- Purpose: turn a potentiometer's shaft together with a servo's output gear, with no play in either direction.
- Datum: the closed upper end of a socket in the gear; sizes run downward.
- Socket: 4.1 × 3.2, corners R0.3, 3.8 deep. Below it the space is open, 11.8 across.
- Potentiometer shaft, on the same axis: 3 diameter, starts 2.7 down. Two flats, 1.7 apart, face the socket's short sides and end 5.3 down, where the shaft is round again.
- The coupler goes into the gear first. The gear is then lowered blind over the shaft.
- Torque: only the potentiometer's friction. Travel 180°, millions of small reversals, some grease, up to 90 °C.
- 20,000 a year.

No play means the part must grip both neighbours, and springy plastic does this without tight tolerances. Acetal suits it: it springs back, tolerates grease and slides easily onto the shaft.

The shape is a fork of constant 2.6 thickness, moulded lying flat, so the tool needs no slides. The head is 4.18 wide and presses into the 4.1 socket. Two prongs, 0.9 thick, hang 3.8 below it, with 0.2 between each and the socket's wall so that they can spread.

Near their tips, jaws close to 1.62 on the 1.7 flats, so each is pushed out by 0.04. Over a 3 mm length that strains the acetal by only 0.6%, low enough to keep its grip. Ramps below the jaws open them as the gear comes down over the shaft. The whole fork is 4.9 long and ends 0.4 above the round part.

The part in build123d (millimetres):

```python
"""Sensor coupler."""

import math
from build123d import *

LEAD_IN = 0.3
SOCKET_L = 4.1
COUPLER_W, COUPLER_HEAD, COUPLER_PRESS, PRONG_T, PRONG_L, PRONG_GAP = 2.6, 1.1, 0.08, 0.9, 3.8, 1.9
JAW_L, JAW_RAMP, JAW_GRIP = 0.8, 0.4, 0.04
POT_FLATS = 1.7


def near(shape, x, y):
    """The corners of a sketch that lie at (x, y) and at its mirror images."""
    return [v for v in shape.vertices() if math.hypot(abs(v.X) - abs(x), abs(v.Y) - abs(y)) < 0.01]


def coupler_outline():
    """The fork, hanging from y = 0."""
    head, jaw, inner, tip = (SOCKET_L + COUPLER_PRESS) / 2, POT_FLATS / 2 - JAW_GRIP, PRONG_GAP / 2, -COUPLER_HEAD - PRONG_L
    half = [(head - LEAD_IN, 0), (head, -LEAD_IN), (head, -COUPLER_HEAD), (inner + PRONG_T, -COUPLER_HEAD - LEAD_IN), (inner + PRONG_T, tip), (jaw + LEAD_IN, tip),
            (jaw, tip + JAW_RAMP), (jaw, tip + JAW_RAMP + JAW_L), (inner, tip + 2 * JAW_RAMP + JAW_L), (inner, -COUPLER_HEAD)]
    with BuildSketch() as outline:
        Polygon(*[(-x, y) for x, y in half], *reversed(half), align=None)
        fillet(near(outline, inner, COUPLER_HEAD), LEAD_IN)
    return outline.sketch


with BuildPart() as coupler:
    extrude(coupler_outline(), amount=COUPLER_W / 2, both=True)

result = coupler.part
```
